Closes a power module and holds its terminal nuts; 15,000 a year.

- Datum: centre of the lid's top face; long side along y.
- Opening: 30.2 x 61.6 mm, 2 mm deep. Epoxy below bonds the lid.
- Two copper strips, 23 x 2.5 mm, rise at the ends, inner faces at y = ±27.5. They are folded inward over the lid with a 2 mm inner radius, end at y = ±10 and lie at z = 0. They spring back a little.
- Under them, at y = ±19: M8 nuts, 13 mm across flats, 6.8 mm high, tightened to 9 N m. Bolt tips reach z = -11.9.
- Circuit board at z = -14.1. On it stand two couplers, each in a room of 9.4 x 12.2 mm, 3.8 mm high, centred at x = -8.5, y = 9.5 and at x = 8.5, y = -9.5.
- Plug tabs, 0.8 x 4.8 mm, at x = ±10.5, y = 0, up to z = 7.4: 12 to 32 V beside 400 V terminals.
- Lamp, 3 mm, at x = 4.8.
- Surroundings reach about 100 °C.

Heat, mains voltage and a spanner's torque point to flame-retardant, glass-filled PBT. The lid is one moulding, its nut pockets formed by the core.

The plate is 2 mm thick. Each end is rounded to 2 mm, so it serves as the anvil for folding the copper. From there the surface falls by 0.6 mm toward the strip's tip, and the pockets are 0.6 mm deeper than the nuts. The strip can thus be bent slightly too far and spring back flat.

Each pocket is a hexagon with up to 0.2 mm of play a side, so the nut can't turn. Its 0.9 mm wall is thin because epoxy backs it. A round well below ends at z = -12.4, 0.5 mm past the bolt's tip and still clear of the board. A plain round outside, 5.45 mm in radius at the couplers' top, would run 0.35 mm into the corner of each one's room, 5.1 mm from the nut's axis. So each well has a notch there, open at the bottom, which leaves a gap of 0.21 mm; the lid has 0.15 mm of play a side in its opening. The well's wall, 1.1 mm elsewhere, is 0.54 mm at the notch. That will do, since the notch is only 1.2 mm wide and epoxy backs it too.

Shrouds 11 mm high stand round the plug tabs and lengthen the path to the power terminals. A 3.8 mm hole lets the lamp through.

The part in FreeCAD (millimetres):

```python
"""Module lid. Top face at z = 0."""

import FreeCAD as App
import Part
from FreeCAD import Vector
from math import cos, radians, sin, sqrt, tan

SIDES = (-1, 1)
DRAFT = 0.6
MODULE_H = 31
ROOM_W = 29.6
ROOM_L = 61
WALL = 2
BAR_W, BAR_T, BAR_R, BAR_OUT, BAR_TIP = 23, 2.5, 2, 30, 10  # 3.5 A/mm2 at 200 A; one section from foot to pad
BOLT_Y = 19
OVERBEND = 0.6  # room under the pad's tip and its nut, against springback
LED_X = 4.8
TAB_X = 10.5
TAB_W = 4.8
TAB_T = 0.8
SHROUD, SHROUD_WALL, SHROUD_H = (4, 7.2), 1.1, 11  # round each tab: 8 of air and 12.6 of creepage to a lug at least
WELL_FLOOR = 18.6
CUP_WALL = 0.9
CUP_FLOOR = 1.1
BOARD_TOP = -14.1
COUPLERS, COUPLER, COUPLER_H = [(s * -8.5, s * 9.5) for s in SIDES], (9.4, 12.2), 3.8  # rooms of the couplers on the board
COUPLER_GAP = 0.25  # at the board; draft takes 0.04 of it at the couplers' top
NUT = {5: (8, 4), 8: (13, 6.8)}  # flats, height


def rounded_rectangle(w, l, r, z, at=(0, 0)):
    """Wire of a w x l rectangle with corner radius r, centred on a place at height z."""
    arcs = []
    for i, (sx, sy) in enumerate(((1, 1), (-1, 1), (-1, -1), (1, -1))):
        centre = Vector(at[0] + sx * (w / 2 - r), at[1] + sy * (l / 2 - r), z)
        arcs.append(Part.makeCircle(r, centre, Vector(0, 0, 1), 90 * i, 90 * (i + 1)))
    edges = []
    for arc, following in zip(arcs, arcs[1:] + arcs[:1]):
        edges += [arc, Part.makeLine(arc.Vertexes[-1].Point, following.Vertexes[0].Point)]
    return Part.Wire(edges)


def hexagon(apothem, y, z):
    """Wire of a hexagon with a corner on +x."""
    r = apothem / cos(radians(30))
    return Part.makePolygon([Vector(r * cos(radians(60 * (i % 6))), y + r * sin(radians(60 * (i % 6))), z) for i in range(7)])


def drafted(w, l, z0, z1, at, r, taper=DRAFT):
    """Blocks of w x l at z0, which narrow toward z1."""
    less = 2 * abs(z1 - z0) * tan(radians(taper))
    return [
        Part.makeLoft([
            rounded_rectangle(w, l, r, z0, place),
            rounded_rectangle(w - less, l - less, r - less / 2, z1, place),
        ], True, True)
        for place in at
    ]


def grown(size, by):
    return [side + 2 * by for side in size]


def nut_cups(top, wall, floor):
    """Hexagon pockets for the terminal nuts, each with a well for the bolt's tip; or the cups round them"""
    flats, nut_h = NUT[8][0], NUT[8][1] + OVERBEND
    apothem = flats / 2 + 0.2 + wall
    depth = top + nut_h + floor
    well_h = MODULE_H - WELL_FLOOR - nut_h + floor
    solids = []
    for s in SIDES:
        y = s * BOLT_Y
        solids.append(Part.makeLoft([
            hexagon(apothem, y, top),
            hexagon(apothem - depth * tan(radians(DRAFT)), y, top - depth),
        ], True, True))
        solids.append(Part.makeCone(4.3 + floor, 4.4 + floor, well_h, Vector(0, y, -nut_h - well_h)))
    return solids


tabs, crest = [(s * TAB_X, 0) for s in SIDES], BAR_OUT - BAR_T - BAR_R - 0.1

lid = Part.Face(rounded_rectangle(ROOM_W + 0.3, ROOM_L + 0.3, 0.5, -WALL)).extrude(Vector(0, 0, WALL))
slot_w, slot_l = TAB_T + 0.8, TAB_W + 0.8
openings = [Part.makeBox(slot_w, slot_l, WALL + 2, Vector(x - slot_w / 2, y - slot_l / 2, -WALL - 1)) for x, y in tabs]
openings.append(Part.makeCylinder(1.9, WALL + 2, Vector(LED_X, 0, -WALL - 1)))
lid = lid.cut(openings)

# the round anvils over which the pads are folded
x0 = -(BAR_W + 1) / 2
outline = Part.makePolygon([
    Vector(x0, y, z)
    for y, z in ((crest, 0), (BAR_TIP - 1, -OVERBEND), (BAR_TIP - 2, 1), (ROOM_L, 1), (ROOM_L, -WALL), (crest + BAR_R, -WALL))
])
bend = Part.Arc(
    Vector(x0, crest + BAR_R, -WALL),
    Vector(x0, crest + BAR_R / sqrt(2), -BAR_R + BAR_R / sqrt(2)),
    Vector(x0, crest, 0),
).toShape()
anvil = Part.Face(Part.Wire(outline.Edges + [bend])).extrude(Vector(BAR_W + 1, 0, 0))
lid = lid.cut([anvil, anvil.mirror(Vector(0, 0, 0), Vector(0, 1, 0))]).removeSplitter()

lid = lid.multiFuse(
    nut_cups(-WALL, CUP_WALL, CUP_FLOOR) + drafted(*grown(SHROUD, SHROUD_WALL), 0, SHROUD_H, at=tabs, r=1.4)
).removeSplitter()
lid = lid.cut(
    nut_cups(0, 0, 0) + drafted(*SHROUD, 0, SHROUD_H, at=tabs, r=0.4, taper=-DRAFT)
    # notches in the wells' outside, clear of the couplers
    + drafted(*grown(COUPLER, COUPLER_GAP), BOARD_TOP, BOARD_TOP + COUPLER_H + COUPLER_GAP, at=COUPLERS, r=COUPLER_GAP)
).removeSplitter()

result = lid
Part.show(result)
```
